The drying blade of a floor robot trails on four links, two on each side. One link of each pair runs below the chassis plate and the other above it. This part holds the front pivots of one pair.
- Heights are from the floor: chassis plate 212 to 217 mm, pivots at 178 and 243 mm, one straight above the other.
- The chassis has a slot here. It begins 22 mm ahead of the pivots and runs on to the rear, and the part may stand against its long edge.
- Pivots: M8 screws with nuts behind; the links swing flat against one face, and their pull runs 5.4 mm out from it.
- Worst load, with the blade caught and the drives at their peak: 1.6 kN rearward at the lower pivot, 1.2 kN forward at the upper.
- Wet surroundings; 600 a year.

With one pivot on each side of the chassis plate, the part can pass through the slot and be held near its middle. Each arm is then short: 34 mm down to the lower pivot, 26 mm up to the upper. Held at one end, the part would carry both pivots on one long arm.

The lower arm is the worse one, with 1600 × 34 = 54,000 N mm. A strip 40 mm wide and 5 mm thick has 1330 mm³, so it bends with 41 MPa. The links pull 7.9 mm beside the strip's middle, which also twists it with 1600 × 7.9 = 12,600 N mm, or 41 MPa of shear. The pull itself adds 1.5 × 1600 / (40 × 5) = 12 MPa of shear. Together that is at most √(41² + 3 × 53²) = 101 MPa, far below the 235 MPa that S235 bears. The 40 mm also fits behind the slot's front end with 2 mm to spare.

The outline is a plain rectangle, 93 mm high with 12 mm corners, laser cut from flat sheet. The pivot holes are drilled to 8.1 mm. It is welded to the slot's edge, then powder coated against the wet. The holes are plugged for the coating: 0.08 mm on their walls would leave 7.94 mm, too tight for an M8 thread of up to 7.97 mm.

The model, in CadQuery:

```python
"""Squeegee hanger, lying flat: x is the height from the floor, and the pivots lie on y = 0."""

import cadquery as cq

CHASSIS_T = 5

PIVOT_HOLE = 8.1
WIPE_PIVOT_Z = (178, 243)
HANGER_WIDE = 40


def make_squeegee_hanger():
    low, top = WIPE_PIVOT_Z[0] - 14, WIPE_PIVOT_Z[1] + 14
    return (
        cq.Workplane("XY")
        .center((low + top) / 2, 0)
        .rect(top - low, HANGER_WIDE)
        .extrude(-CHASSIS_T)
        .edges("|Z")
        .fillet(12)
        .cut(
            cq.Workplane("XY")
            .pushPoints([(z, 0) for z in WIPE_PIVOT_Z])
            .circle(PIVOT_HOLE / 2)
            .extrude(-CHASSIS_T)
        )
    )


result = make_squeegee_hanger()
```
